- Ties a gearmotor into the nose of its plastic tube, in a needle-aiming robot, and carries the angle sensor.
- Datum: the axis at the nose's inner face; 4 mm from there back to the gearhead. Tube bore 21.
- From the front: two M2 screws at radius 8.2, at 45° and 225° as seen from the gearhead, so upper left and lower right from the front.
- From below: one M2 screw, 2 mm back, ties tube and plate to the base.
- Gearhead: pilot 7 across and 1.5 long, pointing forward; two M2 threads 3 deep, 6.5 either side of the axis on the horizontal.
- A ring magnet, 7 across, spins on the axis from 0.7 to 2.2 back.
- Its read head, 6 wide and 2 thick, lies from 4 to 10 above the axis; a 0.9 lead leaves toward the motor.
- Torque: 0.8 N m, both ways.
- The front must lie flat on the nose.
- A ball bearing ends flush with the nose's inner face. The plate clamps its outer ring, 8.8 to 10 across, and must clear its inner ring, 7.4 across, which turns.
- Yearly need: 150.

Three screws end in this plate and the magnet turns inside it, so it needs a metal that holds M2 threads and isn't magnetic. I turn it from 7075-T6 aluminium, 20.96 across and 4 thick, then drill and mill it.

A 7.02 bore, 1.5 long, centres the pilot at the back. Ahead of it the bore opens to 7.8, which leaves 0.4 round the magnet. The gearhead's screws go in from the front with sunk heads, because that face clamps flat on the nose. At 0.8 N m each takes 0.8 / 0.013 = 62 N. Their sinks come within 0.25 of the magnet's room, the thinnest web here.

The holes for the two front screws are threaded through the full 4 mm. The one from below has a hole 4.8 deep in the rim, midway in the thickness. A slot 6.1 wide and 2.3 deep sinks the read head just under the face, and a 2.5 notch in the rim lets its lead out.

The part in CadQuery (millimetres):

```python
"""Motor plate. z = 0 is its front, on the nose; z runs back to the gearhead, and y is up."""

import math
import cadquery as cq

PLAY = 0.1
BOND = 0.04                             # clearance in the tube's bore, on the diameter
M2 = 2
M2_FREE = 2.2
M2_SINK = 4.5
TUBE_BORE = 21
PLATE_T = 4
PLATE_TAP_L = 4.8
NOSE_SCREW_R = 8.2
NOSE_SCREW_TURN = 45
PILOT_D, PILOT_L, FACE_SCREW_R = 7, 1.5, 6.5                    # the gearhead's face
MAGNET_ROOM = 7.8
READER_W = 6
READER_SEAT = 2.3
LEAD_NOTCH = (2.5, 8.1)                                         # in the plate's rim, for the read head's lead
UP = (True, False, False)


def polar(r, turn):
    return r * math.cos(math.radians(turn)), r * math.sin(math.radians(turn))


def drilled(d, depth, origin):
    """A blind hole that runs along +y from origin and ends in the drill's point."""
    return (
        cq.Workplane("XY", origin=origin)
        .polyline([(0, 0), (d / 2, 0), (d / 2, depth), (0, depth + 0.3 * d)])
        .close()
        .revolve(360, (0, 0), (0, 1))
    )


NOSE_SCREWS = [polar(NOSE_SCREW_R, NOSE_SCREW_TURN + half) for half in (0, 180)]
FACE_SCREWS = [(side * FACE_SCREW_R, 0) for side in (-1, 1)]
EDGE = 0.3                              # chamfer on both edges of the rim

magnet_room = cq.Workplane("XY").circle(MAGNET_ROOM / 2).extrude(PLATE_T - PILOT_L)
reader_seat = cq.Workplane("XY").box(READER_W + PLAY, TUBE_BORE, READER_SEAT, centered=UP)
lead_notch = cq.Workplane("XY", origin=(0, LEAD_NOTCH[1], 0)).box(LEAD_NOTCH[0], TUBE_BORE, PLATE_T, centered=UP)

plate = (
    cq.Workplane("XY")
    .circle((TUBE_BORE - BOND) / 2)
    .extrude(PLATE_T)
    .edges("%CIRCLE")
    .chamfer(EDGE)
    .faces(">Z")
    .workplane(origin=(0, 0, 0))
    .hole(PILOT_D + 0.02)
    .cut(magnet_room)
    .cut(reader_seat)
    .cut(lead_notch)
    .faces(">Z")
    .workplane(origin=(0, 0, 0))
    .pushPoints(NOSE_SCREWS)
    .hole(M2)
    .faces("<Z")
    .workplane(origin=(0, 0, 0))
    .pushPoints(FACE_SCREWS)
    .cskHole(M2_FREE, M2_SINK + 2 * PLAY, 90)
    .cut(drilled(M2, PLATE_TAP_L, (0, -TUBE_BORE / 2, PLATE_T / 2)))
)

result = plate
```
